Three identical double gears step down the fine focus of a microscope, each made of a 52-tooth wheel and the small pinion wanted here, 9,000 pinions a year. The pinion turns freely on a 3 mm steel pin or shaft, carries its own wheel (4.6 mm bore, 2.3 mm thick) so that both turn together, and drives the next 52-tooth wheel, of module 0.4, 20° and profile shift -0.3, at 13.2 mm centres with a ratio of 14:52. Each double gear has 5 mm of length, of which the driven wheel takes up the first 2.4 mm and must not touch the carried one; the most heavily loaded pinion sees 48 N at its teeth when a hand forces the coarse knob against its stop.

Fourteen teeth would be undercut at standard proportions, so they have a profile shift of +0.3. That matches the wheel's -0.3 and keeps the 13.2 mm centres.

The part is turned from 42CrMo4 and hobbed. The roots are only 0.64 mm thick, and 48 N on one tooth's tip gives 48 x 0.9 / (2.6 x 0.64² / 6) = 240 MPa, which calls for a strong steel.

The toothed length is 2.6 mm, so the carried wheel stands 0.2 mm clear of the driven one. Behind the teeth a seat of 4.63 mm takes the wheel with a 0.03 mm press fit, and the tooth ends form its shoulder. The seat lies just inside the 4.84 mm root circle, so the hob can run out over it. Its tip is tapered to start the wheel.

Overall length is 4.9 mm, which leaves 0.1 mm between neighbours. The 3.06 mm bore runs freely on the 3 mm pin.

CAD program (FreeCAD, mm):

```python
"""Gear pinion."""

import math
import FreeCAD as App
import Part
from FreeCAD import Vector


def sin(angle):
    return math.sin(math.radians(angle))


def cos(angle):
    return math.cos(math.radians(angle))


def tan(angle):
    return math.tan(math.radians(angle))


def polar(radius, angle):
    return Vector(radius * cos(angle), radius * sin(angle), 0)


FINE_D = 3
MODULE, SMALL, SHIFT, BACKLASH = 0.4, 14, 0.3, 0.06
WHEEL_T, GEAR_STEP = 2.3, 2.5


def teeth(count, module, shift=0.0, backlash=BACKLASH, start=0.0):
    """Outline of an involute gear with a tooth at the angle start."""
    pitch = module * count / 2
    base, root, tip = pitch * cos(20), pitch + (shift - 1.25) * module, pitch + (shift + 1) * module
    involute = lambda r: math.sqrt(max(r * r / base**2 - 1, 0)) - math.acos(min(base / r, 1))
    half = lambda r: math.degrees((math.pi * module / 2 + 2 * shift * module * tan(20) - backlash) / (2 * pitch) + involute(pitch) - involute(r))
    flank = [root, (root + tip) / 2, tip]
    edges = []
    for k in range(count):
        at = start + 360 * k / count
        rise, fall = ([polar(r, at + side * half(r)) for r in flank] for side in (-1, 1))
        edges += [
            Part.Arc(*rise).toShape(),
            Part.LineSegment(rise[-1], fall[-1]).toShape(),
            Part.Arc(*fall[::-1]).toShape(),
            Part.LineSegment(fall[0], polar(root, at + 360 / count - half(root))).toShape(),
        ]
    return Part.Face(Part.Wire(edges))


PRESS = 0.015  # on the radius
GEAR_BORE, GEAR_SEAT, GEAR_L = FINE_D + 0.06, 4.6, 2 * GEAR_STEP - 0.1
PINION_T = GEAR_L - WHEEL_T
outline = teeth(SMALL, MODULE, SHIFT)

pinion = outline.extrude(Vector(0, 0, PINION_T))
seat = Part.makeCylinder(GEAR_SEAT / 2 + PRESS, GEAR_L - 0.15)
lead = Part.makeCone(GEAR_SEAT / 2 + PRESS, GEAR_SEAT / 2 - 0.1, 0.15, Vector(0, 0, GEAR_L - 0.15))
bore = Part.makeCylinder(GEAR_BORE / 2, GEAR_L + 2, Vector(0, 0, -1))
gear = pinion.multiFuse([seat, lead]).removeSplitter().cut(bore)

result = gear
Part.show(result)
```
